A drone's landing hoop, a 25.4 mm tube, runs level under the floor and is clamped at two places. This is the upper half of a clamp, between tube and floor. Four per aircraft: 400 a year.

With the tube's axis as datum:
- The metal floor's underside is 18.7 mm above it. Two M5 nuts sit in the floor, 20.5 mm to either side of the tube.
- The clamp's lower half meets yours in the plane of the axis.
- A rubber strip, 2 mm thick and 14 mm wide, lines the clamp, and should be squeezed by 0.3 mm.
- The plastic hull has a window of 55 × 18 mm round the clamp, long side across the tube, with corners of 4 mm radius. Don't touch the plastic.

When one foot lands first with 2,060 N, the near clamp is pushed up with 4 kN. It is exposed to rain, mud and salt.

Everything here is compression, from the tube straight up into the floor, so a solid block does it. It is milled from 6061-T6 and anodised against salt.

The block is 51 × 14 mm in plan, which leaves 2 mm to the plastic on each side, and 1.2 mm at the window's rounded corners. Its 18.7 mm height fills the space, so the load goes into metal and never into the hull. Spread over the top face, 4 kN is about 6 MPa.

The half bore is 28.8 mm: the tube plus 1.7 mm of squeezed rubber on each side. That leaves 4.3 mm over the bore, backed by the floor, and 3.3 mm between bore and bolt holes.

The 5.5 mm bolt holes run right through, since the nuts are in the floor. The flat underside is the stop that lets the clamp close metal to metal, so the rubber's squeeze doesn't depend on bolt torque.

The part in build123d (millimetres):

```python
"""Hoop saddle. It bears on the floor; the hoop runs along y."""

from build123d import *

Y = Vector(0, 1, 0)
Z = Vector(0, 0, 1)
CLEARANCE = {2.5: 2.9, 3: 3.4, 4: 4.5, 5: 5.5, 6: 6.6}
BELLY = 452
SKIN = 1.5
FLOOR_BOND = 0.2
FLOOR_LOW = BELLY + SKIN + FLOOR_BOND
LEG_D = 25.4
HOOP_TOP = 435
SADDLE = (51, 14)
SADDLE_BOLT = 20.5
LINER, LINER_SQUEEZE = 2, 0.3  # the cap shuts on its saddle, and this rubber grips the hoop and lets it flex
SADDLE_BORE = LEG_D + 2 * (LINER - LINER_SQUEEZE)


def rod(start, way, d, length, mode=Mode.ADD):
    add(Solid.make_cylinder(d / 2, length, Plane(start, z_dir=way)), mode=mode)


def bore(start, way, d, depth):
    rod(start, way, d, depth, Mode.SUBTRACT)


def block(x, y, z, mode=Mode.ADD):
    add(Solid.make_box(x[1] - x[0], y[1] - y[0], z[1] - z[0], Plane((x[0], y[0], z[0]))), mode=mode)


def about(size, centre=0):
    return centre - size / 2, centre + size / 2


with BuildPart() as saddle:
    block(about(SADDLE[0]), about(SADDLE[1]), (0, FLOOR_LOW - HOOP_TOP))
    fillet(edges().filter_by(Axis.Y).group_by(Axis.Z)[-1], 0.5)
    bore((0, -SADDLE[1], 0), Y, SADDLE_BORE, 2 * SADDLE[1])
    for side in (1, -1):
        bore((side * SADDLE_BOLT, 0, 0), Z, CLEARANCE[5], FLOOR_LOW - HOOP_TOP)

result = saddle.part
```
